- Rear half of the torso of a table-top health robot; it closes the housing and carries a fold-down armrest. Indoors, wiped clean, in plain view.
- Datum: neck axis x = y = 0, x forward, table z = 0. Front half meets it at x = 0.
- Screw bosses of the front half, 6 across at the tip, for ST2.9 x 13 screws (y, z; tip at x): ±81, 228; 0. ±106, 98; 30. ±80, 17; 36.
- Arm tunnel: axis z = 124, its end at x = -82. A cloth hem of 67.8 inside radius must be held open from x = -73.5 back. Arms need a 130 bore.
- Armrest: four arms side by side, 40 over their outer faces, on a 4 x 55 coiled spring pin at x = -125.4, z = 52.
- Neck ring: radius 48.5, z 263.6 to 268, with a lug 8 wide at the rear.
- Speaker panels need openings to x = -28, z 116 to 194.
- Base plate, on feet: it lies inside the shell's lower edge with its top at z = 6.5, and the shell stands on it.
- Loads: 150 N down at the tunnel's end, 19 N on the hinge.
- 3,000 a year.

A visible shell with this many interfaces suits injection-moulded ABS, 2.5 mm thick and pulled straight back, so the hem's support, the screw wells and the ribs all run along x.

The tunnel's mouth is a spigot of 67.7 mm outside radius and 65.2 mm inside. It enters the hem, and its edges are eased because cloth and arm slide over them. Six ribs round it start at x = -82.3 and stop the tunnel with 0.3 mm of play.

Screws sit at the bottom of wells that are 8 mm wide at the skin and narrow inward for draft. The four lower wells run on past the seam to reach their bosses. Each has a 2.5 mm floor under the screw head.

Two lugs at y = ±23 hold the hinge pin. Their holes lie across the pull, so side pins core them. A flat pad behind the hinge gives the armrest a landing, with ribs inside it. A groove and an 8.6 mm notch in the collar capture and clock the neck ring.

The model, in build123d:

```python
"""Back shell."""

import functools
import math
from build123d import *

WALL, RIB, DRAFT = 2.5, 1.4, 0.6
CLEAR = 3.3
BOSS = 6.0
TORSO_ROWS = [  # z, reach of the back, reach of the chest, half width
    (3, 88, 108, 84), (20, 105, 119, 97), (55, 120, 130, 112), (110, 121, 130, 118),
    (170, 115, 112, 111), (225, 94, 86, 90), (262, 70, 70, 70), (282, 54, 59, 55)]
TORSO_FULL, TORSO_FOOT, SEAM = 2.15, 3, 0.2
LEDGE, LEDGE_Z, LEDGE_FALL = 57, 263.6, 11
COLLAR_BEAD, COLLAR_CURVE = [(LEDGE, LEDGE_Z), (55.3, 267.3), (50.5, 269.7)], [(50, 271), (46, 274), (44, 279)]
LEDGE_SEAM = 0.4  # depth of the line across the back of the ledge
COLLAR_TOP = 281.6
COLLAR_ROOM = [(43, 261.6), (43, 263.4), (53, 263.75), (52, 266.2), (44, 271.2), (41.6, 277)]  # groove of the neck ring
SCOOP_Y, SCOOP_Z, SCOOP_LEAN, SCOOP_BROW = 102.5, 155, 12, 58.5  # the brow stands upright, so far above the middle of the flat
WELLS = [(81, 228, 0), (106, 98, 30), (80, 17, 36)]  # y, z, and the x at which each meets its boss
WELL_MOUTH, WELL_WALL, WELL_FLOOR, WELL_STEPS = 8, 1.6, 2.5, (-25, 2)
BASE_TOP = 6.5
BASE_FINS = {1: ((26, 34), 13, 12), -1: ((14, 50), 6, 8)}
SIDE_X = 8
SIDE_WINDOW = (72, 80)
WINDOW_R = 8
AXIS_Z = 124
MOUTH = 65.2
TUBE_WALL = 2.5
TUBE_END = 76
TUBE_LIP = 82
TUBE_PLAY = 0.3
SPIGOT_R, SPIGOT_X, SPIGOT_LEAD, SPIGOT_RIBS = 67.7, TUBE_END - TUBE_WALL, 0.6, (6, 1.2, 72)  # the stop ribs: count, thickness, radius outside
HINGE_X = -125.4
HINGE_Z = 52
PIN = 4
PIN_LONG = 55
KNUCKLE = 4.2
REST_ARMS = (9, 18.5)
LUGS = (23, 4)
PAD_LEAN = 1
RING_LUG = 8
RING_PLAY = 0.3
UP, DOWN = (Align.CENTER, Align.CENTER, Align.MIN), (Align.CENTER, Align.CENTER, Align.MAX)
CUT, KEEP = Mode.SUBTRACT, Mode.INTERSECT
HANDS = (-1, 1)


def sin(angle):
    return math.sin(math.radians(angle))


def cos(angle):
    return math.cos(math.radians(angle))


def tan(angle):
    return math.tan(math.radians(angle))


def polar(r, angle):
    return r * cos(angle), r * sin(angle)


def both(spots):
    """Each (a, b, ...) with its mirror image (-a, b, ...)."""
    return [(side * a, *rest) for a, *rest in spots for side in (-1, 1)]


def across(x, y, z):
    """A place whose own z runs along the tunnel, toward the front."""
    return Plane((x, y, z), x_dir=(0, 1, 0), z_dir=(1, 0, 0)).location


def scoop(hand, roof=0.0, inset=0.0):
    """The flat of the scoop on the right (-1) or left (1) side; roof is its draft toward the front."""
    out = Vector(tan(roof), hand * cos(SCOOP_LEAN), sin(SCOOP_LEAN)).normalized()
    return Plane(Vector(0, hand * SCOOP_Y, SCOOP_Z) - out * inset, x_dir=Vector(0, 0, 1).cross(out), z_dir=out)


def scoop_room(hand, roof, inset):
    """What a scoop takes from the torso: all outside its flat and its brow."""
    flat, out = scoop(hand, roof, inset), Vector(tan(roof), hand, 0).normalized()
    brow = Plane(scoop(hand).from_local_coords((0, SCOOP_BROW)) - out * inset, z_dir=out)
    return (flat.location * Pos(-150, -150, 0) * Solid.make_box(300, 300, 60)).split(brow)


def side_place(hand):
    return Pos(SIDE_X, 0, 0) * scoop(hand).location


def post(d, length, mode=Mode.ADD, draft=DRAFT):
    """A drafted round feature: d across where it starts, wider by its draft after length (up or down)."""
    far = d / 2 + abs(length) * tan(draft)
    Cone(*((d / 2, far) if length > 0 else (far, d / 2)), abs(length), align=UP if length > 0 else DOWN, mode=mode)


def rib(wide, high, length, mode=Mode.ADD, draft=DRAFT):
    """The same, with a rectangle as its section."""
    more = abs(length) * tan(draft)
    wedge = Solid.make_wedge(wide, abs(length), high, -more, -more, wide + more, high + more)
    add(Rot(math.copysign(90, length), 0, 0) * Pos(-wide / 2, 0, -high / 2) * wedge, mode=mode)


def bore(d, length, mode=CUT):
    Cylinder(d / 2, abs(length), align=UP if length > 0 else DOWN, mode=mode)


def revolved(*points):
    return Solid.revolve(Face(Wire.make_polygon([(r, 0, z) for r, z in points])), 360, Axis.Z)


def spun(*points, mode=Mode.ADD):
    """A feature turned about z from its (r, z) corners."""
    add(revolved(*points), mode=mode)


def bulge(angle, full):
    """A point of a rounded square of half size 1; full = 2 is a circle."""
    return polar((abs(cos(angle)) ** full + abs(sin(angle)) ** full) ** (-1 / full), angle)


def loop(points):
    return Edge.make_spline(points, periodic=True, parameters=list(range(len(points) + 1)))


def girth(z, inset=0.0):
    """Back, chest and half width at height z, on a smooth curve through the rows, inset under the skin."""
    def row(at):
        return [sum(r[i] * math.prod((at - o[0]) / (r[0] - o[0]) for o in TORSO_ROWS if o is not r) for r in TORSO_ROWS) for i in (1, 2, 3)]
    return [size - inset * math.hypot(1, above - below) for size, below, above in zip(row(z), row(z - 0.5), row(z + 0.5))]


def skin_x(side, y, z, inset=0.0):
    """Where the back (-1) or the chest (1) lies at y and z."""
    sizes = girth(z, inset)
    return side * sizes[side > 0] * (1 - abs(y / sizes[2]) ** TORSO_FULL) ** (1 / TORSO_FULL)


def waist(z, inset, angles):
    back, chest, wide = girth(z, inset)
    return [(x * (chest if x > 0 else back), y * wide, z) for x, y in (bulge(a, TORSO_FULL) for a in angles)]


@functools.cache
def egg(side, inset=0.0):
    """One half of the torso, running on a little past the seam, with both scoops."""
    reach = 96 + 2 * inset
    angles = [90 - 90 * side + reach * k / 8 for k in range(-8, 9)]
    arcs = [Edge.make_spline(waist(z, inset, angles), parameters=list(range(17))) for z in range(-3, 286, 16)]
    with BuildPart() as half:
        add(Solid.make_loft([Wire([arc, Edge.make_line(arc @ 1, arc @ 0)]) for arc in arcs]))
        add([scoop_room(hand, side * DRAFT, inset) for hand in HANDS], mode=CUT)
    return half.part


def collar_outside():
    """Trims an egg to the foot, the ledge and the collar."""
    with BuildSketch(Plane.XZ) as profile:
        with BuildLine():
            Polyline(COLLAR_CURVE[-1], (COLLAR_CURVE[-1][0] - 0.1, COLLAR_TOP), (0, COLLAR_TOP), (0, TORSO_FOOT), (160, TORSO_FOOT), (160, LEDGE_Z - LEDGE_FALL), COLLAR_BEAD[0])
            Spline(COLLAR_BEAD)
            Line(COLLAR_BEAD[-1], COLLAR_CURVE[0])
            Spline(COLLAR_CURVE)
        make_face()
    revolve(profile.sketch, Axis.Z, mode=KEEP)


def collar_inside():
    spun((0, -9), (160, -9), (160, COLLAR_ROOM[0][1] - LEDGE_FALL + 1), *COLLAR_ROOM, (COLLAR_ROOM[-1][0] - 0.2, 290), (0, 290), mode=KEEP)


def saddle_spot(side, corner, angle, axis=AXIS_Z):
    """A corner is (r, x), or (r, r0, inset, dx): dx in front of the skin at radius r0."""
    r, *rest = corner
    x = rest[0] if len(rest) == 1 else skin_x(side, rest[0] * sin(angle), axis + rest[0] * cos(angle), rest[1]) + rest[2]
    return x, r * sin(angle), axis + r * cos(angle)


def saddle(side, corners, axis=AXIS_Z):
    """A ring round the tunnel's mouth, from the corners of its section."""
    rings = [loop([saddle_spot(side, c, a, axis) for a in range(0, 360, 10)]) for c in corners]
    return Solid(Shell([Face.make_surface_from_curves(a, b) for a, b in zip(rings, rings[1:] + rings[:1])])).fix()


def outward(y, z):
    """The angle, about the tunnel's direction, from a place near the seam to the wall beside it."""
    lean = math.degrees(math.atan(girth(z - 0.5)[2] - girth(z + 0.5)[2]))
    return lean if y > 0 else 180 - lean


def base_fins(side):
    """Fins that stand on the base plate, over its feet, each with a lead-in at its tip."""
    spots, reach, high = BASE_FINS[side]
    with BuildPart(mode=Mode.PRIVATE) as fin:
        with Locations(across(0, 0, high / 2 + reach * tan(DRAFT) + 0.04)):
            rib(RIB, high, side * (reach + 16))
        split(bisect_by=Plane((side * 2.5, 0, 0), z_dir=(side * sin(35), 0, cos(35))))
    with Locations([(skin_x(side, y, BASE_TOP, WALL) - side * reach, hand * y, BASE_TOP) for y in spots for hand in HANDS]):
        add(fin.part, mode=CUT)


def side_window(hand):
    """Its upper and lower edges are drafted from the seam."""
    wide, high = (size / 2 for size in SIDE_WINDOW)
    edge = [(-wide, high - 0.4), (hand * SIDE_X, high + 0.1), (wide, high - 0.4)]
    with BuildSketch(Plane(side_place(hand)), mode=Mode.PRIVATE) as window:
        Polygon(*((x, -y) for x, y in edge), *reversed(edge), align=None)
        fillet([corner for corner in window.vertices() if abs(corner.X) > wide - 1], WINDOW_R)
    return window.sketch


def seam_cuts(side):
    """What both shells share: the windows behind the speaker panels, and the notch that clocks the neck ring."""
    for hand in HANDS:
        extrude(side_window(hand), amount=6, both=True, mode=CUT)
    with Locations((side * COLLAR_ROOM[0][0], 0, COLLAR_ROOM[0][1] + 1)):
        Box(10, RING_LUG + 2 * RING_PLAY, 4, mode=CUT)


def hinge_pad(inset=0.0):
    """The pad behind the hinge: the rest's arms land on it when shut, and its heel when the robot is lifted with the rest open."""
    with Locations(Pos(HINGE_X, 0, HINGE_Z) * Rot(0, PAD_LEAN, 0) * across(KNUCKLE + inset, 0, -4.5)):
        rib(2 * (LUGS[0] + LUGS[1] / 2 + 1 - inset), 19 - 2 * inset, 20, draft=6)


def well_d(y, z, x):
    """The bore of a screw well at x."""
    return WELL_MOUTH - 2 * (x - skin_x(-1, y, z)) * tan(DRAFT)


def spigot_ribs(side, long, mode):
    """Stops for the tunnel's lip, round a spigot. They also shut in the hoop that is sewn round the hem."""
    count, thick, outside = SPIGOT_RIBS
    with Locations(across(side * (TUBE_LIP + TUBE_PLAY), 0, AXIS_Z)):
        with PolarLocations((outside + SPIGOT_R - 1) / 2, count, 90):
            rib(outside - SPIGOT_R + 1, thick, side * long, mode)


with BuildPart() as shell:
    add(egg(-1))
    collar_outside()
    hinge_pad()
    with BuildPart(mode=CUT):  # the room inside, less all that stands in it
        add(egg(-1, WALL))
        collar_inside()
        hinge_pad(WALL)
        with Locations(across(-SPIGOT_X, 0, AXIS_Z)):  # the spigot, which enters the liner's hem
            post(2 * (SPIGOT_R - SPIGOT_LEAD), -2 * SPIGOT_LEAD, CUT, math.degrees(math.atan(0.5)))
            with Locations((0, 0, -2 * SPIGOT_LEAD)):
                post(2 * SPIGOT_R, -50, CUT)
        spigot_ribs(-1, 40, CUT)
        for y, z, x in both(WELLS):
            with Locations(across(2, y, z)):
                post(well_d(y, z, 2) + 2 * WELL_WALL, -80, CUT)
                with Locations(Rot(0, 0, outward(y, z)) * Pos(9, 0, -6)):
                    rib(11, RIB if abs(y) < SCOOP_Y else WELL_MOUTH, -50, CUT)
        with Locations([across(-106, hand * y, 42) for y in REST_ARMS for hand in HANDS]):  # ribs behind the hinge
            rib(RIB, 40, -22, CUT)
        base_fins(-1)
    split(bisect_by=Plane.YZ.offset(-SEAM), keep=Keep.BOTTOM)
    for y, z, x in both(WELLS):  # each well runs on to its boss, and sits over its tip
        reach = max(x, SEAM) + (1 if x else 0)
        with Locations(across(reach, y, z)):
            post(well_d(y, z, reach) + 2 * WELL_WALL - 0.2 if x else BOSS, -reach - SEAM - 0.1)
            if x:
                post(BOSS + 1, -1, CUT, -20)
            bore(CLEAR, -6)
        for k, start in enumerate([*(WELL_STEPS if x else ()), max(x, SEAM) - WELL_FLOOR]):  # the long wells are stepped
            with Locations(across(start, y, z)):
                post(well_d(y, z, start) - 0.1 * k, -130, CUT)
    seam_cuts(-1)
    with Locations(across(-SPIGOT_X, 0, AXIS_Z)):
        post(2 * MOUTH, -55, CUT)
        post(2 * (MOUTH + SPIGOT_LEAD), -1.2 * SPIGOT_LEAD, CUT, -45)  # the liner turns round this edge
    with Locations(Pos(-LEDGE, 0, LEDGE_Z) * Rot(0, -math.degrees(math.atan(LEDGE_FALL / (160 - LEDGE))), 0) * Pos(-10.5, 0, 0) * Rot(45, 0, 0)):
        Box(20, LEDGE_SEAM * math.sqrt(2), LEDGE_SEAM * math.sqrt(2), mode=CUT)
    add(saddle(-1, [(MOUTH - 1, MOUTH, 0, 2.4), (MOUTH + 1.9, MOUTH + 1.9, 0, -0.5), (MOUTH - 1, MOUTH + 1.9, 0, -3)]), mode=CUT)  # no sharp edge meets the arm
    with BuildPart() as lugs:
        with Locations([across(HINGE_X - 6, y, HINGE_Z) for y in (-LUGS[0], LUGS[0])]):
            rib(LUGS[1] - 0.2, 12, KNUCKLE + 7)
        with BuildSketch(Plane.XZ):
            with Locations((HINGE_X, HINGE_Z)):
                Circle(KNUCKLE + 0.3)
                Polygon((-0.2, -KNUCKLE - 0.3), (6, -KNUCKLE - 0.6), (6, KNUCKLE + 0.6), (-0.2, KNUCKLE + 0.3), align=None)
        extrude(amount=PIN_LONG, both=True, mode=KEEP)
    with Locations(Pos(HINGE_X, 0, HINGE_Z) * Rot(90, 0, 0)):
        Cylinder(PIN / 2, PIN_LONG, mode=CUT)

result = shell.part
```
